Seven indicator lamps sit on a board behind the face of a cabinet relay, and their light has to reach the front. The board is at mains potential, so this part also closes the windows against touch.

Datum in mm: x from mid-width, y back from the face, z from the face's mid-height.

- Face: 1.5 thick, with windows 1.4 x 2.1 at x 9.6, spaced 4.5 in z, the middle one at z 0.
- Side cover: inner face at x 10.05.
- Lamp board: front at y 5.9, right edge at x 9.7, so the lamps stand further in than the windows.
- The part goes in from behind, before the board. As the board then slides in sideways, pins whose tips lie at y 4.46 pass behind this part.
- Nothing but the board may hold it in, with no glue.
- 60 °C, 50,000 a year.

One piece is quicker to fit than seven, so all the fingers share a rail. The material is clear flame-retardant polycarbonate, moulded in a polished tool along the fingers and gated on the rail, away from the visible ends.

Each finger is 1.2 × 1.9 mm, fills its window with 0.1 mm of play all round and ends flush with the face. Since the lamps cannot stand straight behind the windows, each finger widens behind the wall into a block that reaches inward to x 6.6 and gathers the light there. Between blocks 2.6 mm stays open, except at the rail, so little light strays to the next window.

The blocks end at y 3.95, which lets the pins pass with 0.5 mm. Only two feet, 34 mm apart and beyond the end lamps, reach further back. They stop 0.05 mm short of the board, which then keeps the guide in its windows.

The model, in FreeCAD:

```python
"""Light guide. Seven fingers; behind the wall a block for each that gathers its lamp's light, a rail, and two feet that stand on the front board.
Here z runs from the housing's underside, so the face's mid-height lies at z = 45."""

import FreeCAD as App
import Part
from FreeCAD import Vector

WIDTH = 22.5
HEIGHT = 90
HALF, MID = WIDTH / 2, HEIGHT / 2
WALL = 1.5
SIDE = 1.2
INNER = HALF - SIDE
PLAY = 0.1
LAMPS, LAMP_PITCH, LAMP_X, LAMP_W, LAMP_H = 7, 4.5, 9.6, 1.2, 1.9
FRONT_Y = 5.9
GUIDE_Y, GUIDE_T, GUIDE_FEET = WALL + 0.05, 2.4, 34  # light guide; the header's pins pass behind it as the boards go in
LAMP_Z = [MID + (i - LAMPS // 2) * LAMP_PITCH for i in range(LAMPS)]


def block(xs, ys, zs):
    return Part.makeBox(xs[1] - xs[0], ys[1] - ys[0], zs[1] - zs[0], Vector(xs[0], ys[0], zs[0]))


back, left = GUIDE_Y + GUIDE_T, LAMP_X - 3
outline = [
    (LAMP_X - LAMP_W / 2, 0), (LAMP_X + LAMP_W / 2, 0), (LAMP_X + LAMP_W / 2, GUIDE_Y), (INNER - PLAY, GUIDE_Y), (LAMP_X, back),
    (left, back), (left, GUIDE_Y), (LAMP_X - LAMP_W / 2, GUIDE_Y),
]
points = [Vector(x, y, -LAMP_H / 2) for x, y in outline]
finger = Part.Face(Part.makePolygon(points + points[:1])).extrude(Vector(0, 0, LAMP_H))

guide = block((left, left + SIDE), (GUIDE_Y, back), (MID - GUIDE_FEET / 2, MID + GUIDE_FEET / 2))
parts = [finger.translated(Vector(0, 0, z)) for z in LAMP_Z]
for z in (MID - GUIDE_FEET / 2, MID + GUIDE_FEET / 2):
    parts.append(block((left, left + SIDE), (GUIDE_Y, FRONT_Y - 0.05), (z - SIDE / 2, z + SIDE / 2)))

result = guide.multiFuse(parts).removeSplitter()
Part.show(result)
```
